Design the middle tube of a pole on which a birdhouse slides. Take the tube's foot as datum. It stands on a stop inside a lower tube of 32.5 mm bore, whose clamped mouth is at 135.5 mm. Another clamp, of 31.75 mm bore, grips it at 148 mm.

At 594.5 mm it meets the end of a top tube, also 31.75 mm in diameter. From that tube a sleeve of 27.9 mm diameter reaches down 100 mm into this one. The sleeve's lower end has two slots, 6.4 mm wide and 16 mm deep, for a 6 mm cross pin that this part carries to stop the top tube turning.

A lock plate with a sharp 32.4 mm hole must slide over everything above the clamps. Wind pushes with 110 N at 1,712 mm, square to the pin. The pole is outdoors all season. Yearly need: 5,000.

The outside has to be 31.75 mm and free of steps. I use S355 tube with a 2.1 mm wall. At the lower tube's mouth the wind gives 110 N x 1.58 m = 173 N·m, or 127 MPa on 1,361 mm³.

The tube's own bore is 27.55 mm, so the top is bored to 28 mm for the sleeve, with 0.1 mm of play. The seat is 102 mm deep. The 2 mm left under the sleeve makes sure that the tube ends meet first.

The pin holes are 6.2 mm, 88 mm below the top, so that the slots straddle the pin without landing on it. They are countersunk to 8.5 mm, which lets the pin's ends be peened below the surface, out of the lock's way. Wind square to the pin leaves these holes near the neutral line.

Both outer edges have 0.5 mm chamfers; the upper one leads the lock over the joint. The tube is galvanised, with the seat masked to keep its fit. That leaves the seat bare, and rain that gets in at the joint would rust it onto the sleeve. So the seat must be coated thinly with waterproof grease before the top tube goes in, and again whenever the joint is taken apart. Grease that squeezes out must be wiped off the outside before the house is hoisted, because the lock holds the house by its grip there and would slip on it.

The model, in FreeCAD:

```python
"""Centre section."""

import FreeCAD as App
import Part
from FreeCAD import Vector

POLE_D, POLE_WALL, POLE_CHAMFER = 31.75, 2.1, 0.5  # the chamfers lead the lock over the splice
SPLICE_Z = 1064
SEAT_D = 28
SEAT_L = 102
PIN_HOLE = 6.2
PIN_SINK = 8.5
KEY_PIN = 88
CLEAT_Z = 454
CLEAT_SCREW = 11
RIVNUT_BULGE = 9
CENTRE_FOOT = CLEAT_Z + CLEAT_SCREW + RIVNUT_BULGE / 2


def pole_section(length):
    """A tube that the house slides on."""
    pole = Part.makeCylinder(POLE_D / 2, length)
    rims = [edge for edge in pole.Edges if isinstance(edge.Curve, Part.Circle)]
    pole = pole.makeChamfer(POLE_CHAMFER, rims)
    return pole.cut(Part.makeCylinder(POLE_D / 2 - POLE_WALL, length))


length = SPLICE_Z - CENTRE_FOOT
part = pole_section(length).cut(Part.makeCylinder(SEAT_D / 2, SEAT_L, Vector(0, 0, length - SEAT_L)))
for way in (-1, 1):
    side = Vector(way * POLE_D / 2, 0, length - KEY_PIN)
    inward = Vector(-way, 0, 0)
    hole = Part.makeCylinder(PIN_HOLE / 2, 2 * POLE_WALL, side, inward)
    sink = Part.makeCone(PIN_SINK / 2, 0, PIN_SINK / 2, side, inward)
    part = part.cut(hole.fuse(sink))

result = part
Part.show(result)
```
